We need the moving current joint between a breaker's contact stem and its fixed outlet conductor.

Datum: the stem's axis, and the conductor's flat underside as height 0.
- Conductor: its flat starts 22 mm from the axis, with an M8 thread at 34 mm.
- Stem: end face 22 mm across, at height 50 with the breaker closed, with an M12 thread on the axis. A 30 mm clamp presses your part against it from below.
- On opening, the stem drops 13 mm at 1.2 m/s.
- An 18 mm rod comes up the axis from below and moves with the stem.
- Room: a round cavity, 112 mm across. Above height 0, resin fills it on the conductor's side from 22 mm off the axis.

Current is 630 A, and 20 kA for 4 s. 1,800 a year.

Sliding contacts wear and need grease, so I bend a flexible loop round the rod's path. Opening closes it from a mean radius of 25 to about 18.5 mm. A solid 6 mm strip would be strained by 4% each time; in 0.2 mm foil it is 0.14%. So thirty foils are laid up on a former, 54 mm wide, and press-welded only at the two ends, which are silvered.

The upper end has a 12.5 mm hole for the M12 thread, the lower a 9 mm hole for the M8 screw. The lower leg also crosses the axis, where a 21 mm hole leaves the rod 1.5 mm all round. That is the narrowest section: (54 - 21) x 6 = 198 mm², or 3.2 A/mm² at 630 A. At 20 kA it sees 101 A/mm², and must pass heat to the full strip beside it; the 4 s are to be tested.

The corners stay within about 54 mm of the axis, even with the breaker open, and so inside the cavity. The upper end stops 18 mm from the axis, 4 mm short of the resin over the conductor's flat.

CAD program (FreeCAD, mm):

```python
"""Foil link. A loop of loose copper foils with press-welded ends, drawn solid like any stack; z = 0 is the face on the conductor's flat."""

import FreeCAD as App
import Part
from FreeCAD import Vector

CLEAR = {3: 3.4, 4: 4.5, 5: 5.5, 6: 6.6, 8: 9, 10: 11}  # clearance holes
OUTLET_Z = 269
STEM_Z = 310
LEDGE_Z = OUTLET_Z - 9
FOIL_BOLT_Y = 34
FOIL_W = 54
FOIL_END = 10
FOILS = 30
FOIL_LEAF = 0.2
CLAMP_D = 30
FOIL_T = FOILS * FOIL_LEAF
ROD_NECK = 18

rise = STEM_Z - LEDGE_Z
reach = (CLAMP_D + rise) / 2
bend_y = CLAMP_D / 2  # where the flats run into the half-round bend
low_end = -FOIL_BOLT_Y - FOIL_END
high_end = -CLAMP_D / 2 - 3
mid_z = (rise - FOIL_T) / 2


def point(y, z):
    """A point of the section, on the link's side face."""
    return Vector(-FOIL_W / 2, y, z)


outer = [point(low_end, -FOIL_T), point(bend_y, -FOIL_T), point(bend_y, rise), point(high_end, rise)]
inner = [point(high_end, rise - FOIL_T), point(bend_y, rise - FOIL_T), point(bend_y, 0), point(low_end, 0)]
section = Part.Wire([
    Part.makeLine(outer[0], outer[1]),
    Part.Arc(outer[1], point(reach + FOIL_T / 2, mid_z), outer[2]).toShape(),
    Part.makeLine(outer[2], outer[3]),
    Part.makeLine(outer[3], inner[0]),
    Part.makeLine(inner[0], inner[1]),
    Part.Arc(inner[1], point(reach - FOIL_T / 2, mid_z), inner[2]).toShape(),
    Part.makeLine(inner[2], inner[3]),
    Part.makeLine(inner[3], outer[0]),
])
link = Part.Face(section).extrude(Vector(FOIL_W, 0, 0))

holes = [
    Part.makeCylinder((ROD_NECK + 3) / 2, FOIL_T, Vector(0, 0, -FOIL_T)),
    Part.makeCylinder(CLEAR[8] / 2, FOIL_T, Vector(0, -FOIL_BOLT_Y, -FOIL_T)),
    Part.makeCylinder(12.5 / 2, FOIL_T, Vector(0, 0, rise - FOIL_T)),
]
for hole in holes:
    link = link.cut(hole)

result = link
Part.show(result)
```
